The last gear in a mower's wheel drive turns the axle. The gearbox is closed first; the axle is pushed through later, so the gear must wait in the right place. All z values run outward from the gearbox's inner face.

- Pinion: module 1, 14 teeth, 20°, shift +0.3, 36 mm away, from z 10.3 to 19. Below it, on the same shaft, is a wheel 49.4 mm across.
- Axle: 10 mm, with two flats 8.34 mm apart, from z 6.8 to 22.2. It has an 8 mm tip and must slide in by hand.
- Cover: a 16.6 mm bore from z 9.2, where it has a shoulder, to 11.5.
- Case: inner face at z 21, with an 18.6 mm bore through it; a bearing follows at 22.5.
- Peak torque 4.5 N m in both directions, at 33 rpm, in grease.
- 120,000 pieces a year.

Two jobs shape this gear: carrying 4.5 N m through a pair of flats, and staying centred with no axle in it.

The centre distance gives 2 × 36 − 14 = 58 teeth. They run from z 12 to 20.7 and share 7 mm with the pinion. A 16 mm hub reaches into the cover's bore and an 18 mm one into the case's, each with 0.3 mm of room a side. The hole therefore stays near the axis, and the axle's tip finds it.

The bore is 10.06 mm with flats 8.46 mm apart, 0.12 mm over the axle's. The torque presses on half of each flat, 2.8 × 12.4 mm, with a pressure that rises toward the edge and averages about 36 MPa. Plastic would creep there; hardened sintered steel doesn't.

Pressing forms teeth, hubs and flats together, so no broaching or tooth cutting follows. The short outer hub tapers by 5°.

The part in CadQuery (millimetres):

```python
"""Output gear."""

import math
import cadquery as cq

GEARBOX_ROOM = 21
STAGES = [(0.6, 12, 66), (1, 12, 48), (1, 14, 58)]                     # module, pinion, wheel
SHIFT, BACKLASH = 0.3, 0.14
GEAR_SEAT = 10
GEAR_FLATS = 8.4


def flatted(d, across, z0, z1):
    """A round bar with two flats, which face +X and -X."""
    plane = cq.Workplane("XY", origin=(0, 0, z0))
    return plane.circle(d / 2).extrude(z1 - z0).intersect(plane.rect(across, 2 * d).extrude(z1 - z0))


GEAR_LEVELS = (5.3, 10.3, 12, 18.5, 19)
OUTER_BEARING_Z, GEAR_FACE = GEARBOX_ROOM + 1.5, GEARBOX_ROOM - 0.3
GEAR_HUBS = (16, 18)
GEAR_HUB_Z = (9.5, OUTER_BEARING_Z - 0.6)


def wheel(module, count, z0, z1):
    """An involute gear of 20 degrees, with a gap on +X and a negative shift."""
    pressure = math.radians(20)
    pitch = module * count / 2
    base, root, tip = pitch * math.cos(pressure), pitch - module * (1.25 + SHIFT), pitch + module * (1 - SHIFT)
    middle = 0.6 * root + 0.4 * tip

    def involute(a):
        return math.tan(a) - a

    def half(r):
        """Half the angle that a tooth takes up at radius r."""
        width = (math.pi / 2 - 2 * SHIFT * math.tan(pressure) - BACKLASH / 2) / count
        return width + involute(pressure) - involute(math.acos(min(base / r, 1)))

    def at(k, r, side):
        """The point at radius r on one flank of tooth k."""
        a = 2 * math.pi * (k + 0.5) / count + side * half(r)
        return r * math.cos(a), r * math.sin(a)

    profile = cq.Workplane("XY", origin=(0, 0, z0)).moveTo(*at(0, root, -1))
    for k in range(count):
        if k:
            profile = profile.lineTo(*at(k, root, -1))
        profile = (
            profile
            .threePointArc(at(k, middle, -1), at(k, tip, -1))
            .lineTo(*at(k, tip, 1))
            .threePointArc(at(k, middle, 1), at(k, root, 1))
        )
    return profile.close().extrude(z1 - z0)


module, _, count = STAGES[2]
lower_hub = (
    cq.Workplane("XY", origin=(0, 0, GEAR_HUB_Z[0]))
    .circle(GEAR_HUBS[0] / 2)
    .extrude(GEAR_LEVELS[2] - GEAR_HUB_Z[0])
)
upper_hub = (
    cq.Workplane("XY", origin=(0, 0, GEAR_FACE))
    .circle(GEAR_HUBS[1] / 2)
    .extrude(GEAR_HUB_Z[1] - GEAR_FACE, taper=5)
)

result = (
    wheel(module, count, GEAR_LEVELS[2], GEAR_FACE)
    .union(lower_hub)
    .union(upper_hub)
    .cut(flatted(GEAR_SEAT + 0.06, GEAR_FLATS + 0.06, 0, OUTER_BEARING_Z))
)
```
